This is the hub of an outrunner motor's rotor: it joins the shaft to the outer shell, the steel magnet ring and the propeller. With heights from the motor's mounting face, the shaft is 5.02 mm and has a collar that supports the hub at 18.3. The shell's seat is 27.4 mm in bore, up to 21.6. The magnet ring is 25.4 mm in bore and ends at 19.5. Fourteen magnets, 4 mm wide and 1 mm thick, line that ring up to 17.5 and need even spacing. The stator is 23 mm across with windings up to 18.6, and the magnets clear it by only 0.2 mm. The propeller rests at 25.8 and must not slip at 0.15 N·m. The rotor reaches 38,500 rpm, and cooling air has to pass through. Yearly need: 1,600.

With a 0.2 mm air gap, the magnet ring must run true to the shaft. I turn the bore and both outer seats in one chucking, from aluminium 7075-T6. The seats are 27.42 and 25.42 mm, so shell and ring press on with 0.02 mm and centre themselves.

A skirt reaches down inside the ring to 16 mm. Fourteen pockets milled in its end, 4.06 mm wide and 1.5 mm deep, set the magnets' spacing and height. Its 23.8 mm bore clears the stator by 0.4 mm a side.

Six curved spokes, 1.5 mm wide and 2.1 mm deep, leave the rest of the top open to air. At full torque each carries 2.1 N at its outer end. Over 7 mm that is 15 N·mm, or 19 MPa.

The propeller seat is 8.5 mm across, with twelve radial grooves 0.3 mm deep whose edges bite into the propeller's hub.

The model, in CadQuery:

```python
"""Bell top. The spoked top of the rotor, with the toothed propeller seat. Its rim centres the can and its skirt the flux ring, both by a press fit;
the skirt's pockets set the magnets' pitch and height."""

import cadquery as cq

CORNER_R, EDGE, LEAD_IN = 1.2, 0.2, 0.3
STATOR_D = 23
STATOR_Z = 9
STATOR_H = 8
POLES, MAGNET_W, MAGNET_T, MAGNET_H, AIR_GAP = 14, 4, 1, 9, 0.2
MAGNET_Z = STATOR_Z + (STATOR_H - MAGNET_H) / 2
PRESS = 0.02
RING_ID = STATOR_D + 2 * (AIR_GAP + MAGNET_T)
SPIDER_Z = 19.5
SPIDER_TOP = 21.6
BOSS_Z = 18.3
BOSS_D = 7.5
SEAT_Z = 25.8
SEAT_D = 8.5
SPOKES, SPOKE_W, WINDOW_IN, WINDOW_OUT = 6, 1.5, 4.7, 11.7
CAN_SEAT_D = 27.4
COMB_ID, POCKET_W, POCKET_DEPTH = 23.8, MAGNET_W + 0.06, 1.5  # the bell top's skirt, with a pocket for each magnet's end
COMB_Z = MAGNET_Z + MAGNET_H - POCKET_DEPTH
SEAT_GROOVES, SEAT_GROOVE_DEPTH = 12, 0.3
SHAFT_D = 5


def section(points):
    """Half a turned piece, from (radius, height) corners, ready to revolve about Z."""
    return cq.Workplane("XZ").polyline(points).close()


rim, skirt, seat, bore = (CAN_SEAT_D + PRESS) / 2, (RING_ID + PRESS) / 2, SEAT_D / 2, SHAFT_D / 2
top = section([(bore + LEAD_IN, BOSS_Z), (BOSS_D / 2, BOSS_Z), (BOSS_D / 2, SPIDER_Z), (COMB_ID / 2, SPIDER_Z), (COMB_ID / 2, COMB_Z), (skirt - EDGE, COMB_Z), (skirt, COMB_Z + EDGE),
               (skirt, SPIDER_Z), (rim, SPIDER_Z), (rim, SPIDER_TOP - LEAD_IN), (rim - LEAD_IN, SPIDER_TOP),
               (seat, SPIDER_TOP), (seat, SEAT_Z), (bore, SEAT_Z), (bore, BOSS_Z + LEAD_IN)]).revolve(360, (0, 0), (0, 1))

pockets = (
    cq.Workplane("XY", origin=(0, 0, COMB_Z))
    .polarArray(COMB_ID / 2, 0, 360, POLES)
    .rect(2 * MAGNET_T, POCKET_W)
    .extrude(POCKET_DEPTH)
)
top = top.cut(pockets)

spoke = (
    cq.Workplane("XY", origin=(0, 0, SPIDER_Z))
    .moveTo(WINDOW_IN - 1, 0)
    .threePointArc((8, 0), (WINDOW_OUT + 1, 1.3))
    .offset2D(SPOKE_W / 2)
    .extrude(SPIDER_TOP - SPIDER_Z)
)
windows = (
    cq.Workplane("XY", origin=(0, 0, SPIDER_Z))
    .circle(WINDOW_OUT)
    .circle(WINDOW_IN)
    .extrude(SPIDER_TOP - SPIDER_Z)
    .rotate((0, 0, 0), (0, 0, 1), 4)  # the ring's seam lies within a spoke
)
for k in range(SPOKES):
    windows = windows.cut(spoke.rotate((0, 0, 0), (0, 0, 1), k * 360 / SPOKES))
top = top.cut(windows.edges("|Z").fillet(CORNER_R))

groove = (
    cq.Workplane("XZ", origin=(0, 0, SEAT_Z))
    .polygon(4, 2 * SEAT_GROOVE_DEPTH)
    .extrude(SEAT_D, both=True)
)
for k in range(SEAT_GROOVES // 2):
    top = top.cut(groove.rotate((0, 0, 0), (0, 0, 1), k * 360 / SEAT_GROOVES))

result = top
```
